A copper cooling pipe, 28 mm in diameter, leaves a vacuum chamber through a fixed sleeve. After welding, the pipe may stand up to 4 mm off the sleeve's axis. This part closes the gap between them wherever the pipe happens to stand.

- The sleeve has a 36 mm bore and a flat end face. An O-ring groove in that face runs from 40.4 to 47.9 mm in diameter.
- A nut, M72 × 2, screws over the sleeve and presses the part against the face. The nut's opening for the pipe is 38 mm, and the room inside its thread is 69.8 mm.
- The pipe is sealed by an O-ring 28 × 3.
- The part slips on over the pipe's free end and must come off again for service. After it, a compression elbow goes on that end, and the elbow's nut swages a ring onto the pipe.
- Inside: 10⁻⁵ torr, or gas at 1.1 bar over atmosphere. Outside: room air.
- 24 a year.

Two seals at right angles solve this. An O-ring in the bore follows the pipe, and a flat face closes on the sleeve's O-ring wherever the pipe has taken it. The collar is a ring of 304L, 58 × 12 mm, with a 28.3 mm bore.

The diameter comes from the offset. Pushed 4 mm aside, the collar must still cover the sleeve's groove: 47.9 / 2 + 4 = 28 mm, and its radius is 29. On the other side it reaches 29 + 4 = 33 mm, within the nut's 34.9.

The bore has only 0.15 mm of play round the pipe, so the collar centres itself before it is clamped. Its groove is 3.75 mm wide with a floor diameter of 32.7. That leaves 2.34 mm for the 3 mm cord, a squeeze of 22%.

Face, bore and groove are turned in one chucking, so the face is square to the pipe.

The elbow's ring stays on the pipe when the elbow is taken off, and the collar's bore does not pass over it. For service the ring is slit and pulled off first, and the pipe is smoothed where it sat, so that it does not cut the O-ring. The elbow then gets a new ring.

CAD program (build123d, mm):

```python
"""Seal collar."""

from build123d import *

GROOVE_WIDE, GROOVE_DEEP = 1.25, 0.78  # O-ring grooves, in cords
COOL_PIPE_D = 28
SEAL_COLLAR = (COOL_PIPE_D + 0.3, 58, 12)
PIPE_SEAL = (COOL_PIPE_D, 3)
CUT = Mode.SUBTRACT


def turned(profile, axis=Axis.Z, mode=Mode.ADD):
    """Revolves points (radius, place along the axis)."""
    with BuildSketch(Plane.XZ if axis == Axis.Z else Plane.XY) as section:
        Polygon(*profile, align=None)
    revolve(section.sketch, axis, mode=mode)


def stepped(start, *steps, bore=0):
    """A shaft along z from start; each step is (diameter, z at its end)."""
    ends = [start, *(end for _, end in steps)]
    turned([(bore / 2, start), *((d / 2, z) for k, (d, _) in enumerate(steps) for z in ends[k:k + 2]), (bore / 2, ends[-1])])


def ring(inner, outer, start, end, axis=Axis.Y, mode=Mode.ADD):
    turned([(inner, start), (outer, start), (outer, end), (inner, end)], axis, mode)


PIPE_GROOVE = (COOL_PIPE_D + 2 * GROOVE_DEEP * PIPE_SEAL[1], [(SEAL_COLLAR[2] + s * GROOVE_WIDE * PIPE_SEAL[1]) / 2 for s in (-1, 1)])

(bore, d, long), (floor, zs) = SEAL_COLLAR, PIPE_GROOVE
with BuildPart() as collar:  # centres itself on the pipe, and is then clamped on the sleeve's face
    stepped(0, (d, long), bore=bore)
    ring(bore / 2, floor / 2, *zs, Axis.Z, CUT)

result = collar.part
```
